A vision computer in a sealed mower housing gives off 6 W, and the air outside can reach 40 °C. Design the part that takes this heat out through the floor and closes the opening there.

Datum: underside of the floor, centre of the opening, z up, +y to the tail, in mm. The opening is 84 x 70. Screw bosses in the floor stand at x ±51, y 40, -5 and -50. The computer's board needs support at x ±32, y ±26, with its underside at z 8. Its hot chip, 20 x 20, faces down at z 3.3 in the centre, and a 2 mm thermal pad (5 W/mK) goes under it. A sponge gasket, 2 mm free, works between 1.2 and 1.5.

The outside meets grass, stones and hosing, IPX6. Toward the tail, the cutter's shield can rise to z -14.7, with its front at y 36. 100,000 a year.

Heat, sealing and the board's supports all belong in one piece, and at 100,000 a year die-cast aluminium A380 gives them in one shot.

The thermal pad lies in a shallow seat and is pressed from 2 to 1.6 mm. It costs 6 W x 0.0016 / (5 x 0.0004) = 5 K. Eleven fins, 84 mm long and 18 mm high, give 0.033 m². At about 8 W/m²K that is 23 K above the air, still to be tested with grass on the fins. They run along the mower at a pitch of 8 mm, which leaves open channels for the hose.

Six collars, 1.5 mm high, meet the floor and set the gasket's thickness, whatever the screws' torque. A 0.3 mm bead round the opening presses it to 1.2 mm. The board's posts are cast with short leads, and their 2.5 mm pilots are drilled afterwards.

The fins, the posts and the pad's pedestal have a radius of 1 mm at their roots. In sharp corners there the die would wear and the casting could crack. The collars and the bead, at most 1.5 mm high, go without, so that the gasket lies flat beside them.

CAD program (CadQuery, mm):

```python
"""Heat sink, drawn in the mower's coordinates: the brief's datum lies at x 0, y -307, z 122."""

import cadquery as cq

WALL = 3.0  # thickness of the base plate
SIDES = (1, -1)  # left, right
BIG_CLEAR = 4.4
HIGH_FLOOR = 122
COVER_GAP, GASKET_SET, COLLAR_D = 1.5, 1.2, 6.6  # a gasket's room over a cover and over its bead, and the collars that a cover is screwed down on
SINK, SINK_HOLE, SINK_FINS = (116, 104, -312), (84, 70, -307), (11, 8, 18, -360, -276)  # fins: count, pitch, height, ends
SINK_SCREWS = [(51, -267), (51, -312), (51, -357)]
COMPUTER_Z, COMPUTER_SCREWS, THERMAL_Z = 130, [(32, -281), (32, -333)], 123.7
SINK_PILOT = (2.5, 8.8)  # diameter and depth, for tapping screws of 2.9 in aluminium
SINK_ROOT = 1  # radius where fins, posts and pedestal meet the plate


def both(points):
    """Each point, and its twin on the other side."""
    return [(s * x, y) for x, y in points for s in SIDES]


def prism(table, r, z0, z1, draft, grow=0.0):
    """A rounded rectangle (width, length, y of its centre) at z0, drawn to z1; with draft it narrows on the way."""
    width, length, y = table

    def section(grow):
        sketch = cq.Sketch().rect(width + 2 * grow, length + 2 * grow)
        return sketch.vertices().fillet(r + grow) if r else sketch

    start, end = section(grow), section(grow - draft * abs(z1 - z0))
    return (
        cq.Workplane("XY", origin=(0, y, z0))
        .placeSketch(start, end.moved(cq.Location((0, 0, z1 - z0))))
        .loft(ruled=True)
    )


def posts(points, d, z0, z1, draft):
    """Round posts or holes, d across where they start; with draft they narrow on the way."""
    length = abs(z1 - z0)
    way = cq.Vector(0, 0, 1 if z1 > z0 else -1)
    cone = cq.Solid.makeCone(d / 2, d / 2 - draft * length, length, cq.Vector(0, 0, 0), way)
    return cq.Workplane("XY", origin=(0, 0, z0)).pushPoints(points).eachpoint(lambda loc: cone.moved(loc))


COVER_Z, BEAD_TOP = HIGH_FLOOR - COVER_GAP, HIGH_FLOOR - GASKET_SET

count, pitch, high, *ends = SINK_FINS
base, (d, deep) = COVER_Z - WALL, SINK_PILOT

pilot = (
    cq.Workplane("XZ")
    .polyline([(0, 0), (0, -deep - 0.3 * d), (d / 2, -deep), (d / 2, 0)])
    .close()
    .revolve(360, (0, 0), (0, 1))
    .val()
)
pilots = (
    cq.Workplane("XY", origin=(0, 0, COMPUTER_Z))
    .pushPoints(both(COMPUTER_SCREWS))
    .eachpoint(lambda loc: pilot.moved(loc))
)

fin = prism((3, ends[1] - ends[0], sum(ends) / 2), 1.2, base, base - high, 0.036).val()
fins = cq.Workplane("XY").rarray(pitch, 1, count, 1).eachpoint(lambda loc: fin.moved(loc))

pedestal = prism((25, 25, SINK_HOLE[2]), 3, COVER_Z, THERMAL_Z + 0.8, 0.06)

sink = (
    prism(SINK, 8, COVER_Z, base, 0.05)
    .union(fins)
    .union(pedestal)
    .union(posts(both(COMPUTER_SCREWS), 7.4, COVER_Z, COMPUTER_Z, 0.04))
)

# the edges round all that stands on the plate, above and below
feet = cq.selectors.BoxSelector(
    (-50, ends[0] - 1, base - 0.5), (50, ends[1] + 1, COVER_Z + 0.5), boundingbox=True
)
sink = sink.edges(feet).fillet(SINK_ROOT)  # before the collars and the bead, beside which the gasket lies flat

# sealing bead
bead = prism(SINK_HOLE, 4, COVER_Z, BEAD_TOP, 0.5, 3.4).cut(
    prism(SINK_HOLE, 4, COVER_Z, BEAD_TOP, -0.5, 1.4)
)

sink = (
    sink.union(posts(both(SINK_SCREWS), COLLAR_D, COVER_Z, HIGH_FLOOR, 0.04))
    .union(bead)
    .cut(prism((20.4, 20.4, SINK_HOLE[2]), 0, THERMAL_Z, THERMAL_Z + 0.8, -0.06))  # seat of the thermal pad
    .cut(posts(both(SINK_SCREWS), BIG_CLEAR, HIGH_FLOOR, base, -0.04))
    .cut(pilots)
)

result = sink
```
